Bottom closure for a 142 x 100 mm electronics box that stands on wet decks and quays.

- Datum: centre of the box, underside of this part at z = 0.
- The wall above is an aluminium profile with 7 mm outer corners. It has M3 threads at (±64.5, ±43.5) and starts at z 3.7.
- A foam gasket, 1 mm thick when free, lies between and should end at 0.7 mm. Toothed washers set that gap and make the electrical contact.
- Inside, a circuit board sits at z 10 on four M3 stand-offs at (−54, −17), (16, −17), (−54, 39), (16, 39). Two more at (58, −12) and (58, 14) take earth leads. All six are watertight and press into 4.2 mm holes in ductile material.
- The underside must not scratch what it stands on.
- Yearly need: 1,000. No moulds or press tools for this one.

The floor is also the box's earthing point, so it has to be metal, and the pressed-in stand-offs want ductile sheet. 5052 gives both and resists salt spray. A flat laser-cut blank needs no tooling.

Wall start and gasket gap fix the thickness: 3.7 − 0.7 = 3 mm. That is also enough for countersinks. The four corner holes are 3.4 mm, opened to 6.8 mm, which takes 1.7 mm of depth and leaves 1.3 mm of straight hole. The screw heads sink in, and nothing sticks out to scratch a deck.

The outline repeats the profile, 142 x 100 mm with 7 mm corners, so there is no ledge to catch water. Six 4.2 mm holes take the stand-offs. They are blind and watertight, so the four corner screws are the only fixings that can be undone from below.

The plate is anodised against salt. Anodising insulates, and the toothed washers bite through it to join floor and wall.

The model, in CadQuery:

```python
"""Box floor."""

import cadquery as cq

CLEAR = {2.5: 2.8, 3: 3.4, 4: 4.5, 5: 5.5, 6: 6.6}
CLINCH_HOLE = 4.2  # M3 self-clinching stand-offs
BOX = (142, 100, 79)
BOX_CORNER = 7
LID_T = 3
LID_SCREW = (64.5, 43.5)
EARTH_AT = (58, -12)
BOND_AT = (58, 14)
BOX_BOARD_AT = (-19, 11)
BOX_BOARD_HOLES = [(x, y) for x in (-35, 35) for y in (-28, 28)]
SIDES = (1, -1)

LID_SCREWS = [(a * LID_SCREW[0], b * LID_SCREW[1]) for a in SIDES for b in SIDES]
BOX_POSTS = [(BOX_BOARD_AT[0] + x, BOX_BOARD_AT[1] + y) for x, y in BOX_BOARD_HOLES]

result = (
    cq.Workplane("XY")
    .box(*BOX[:2], LID_T, centered=(True, True, False))
    .edges("|Z")
    .fillet(BOX_CORNER)
    .faces("<Z")
    .workplane(origin=(0, 0, 0))
    .pushPoints(LID_SCREWS)
    .cskHole(CLEAR[3], 6.8, 90)
    .faces(">Z")
    .workplane(origin=(0, 0, 0))
    .pushPoints(BOX_POSTS + [EARTH_AT, BOND_AT])
    .hole(CLINCH_HOLE)
)
```
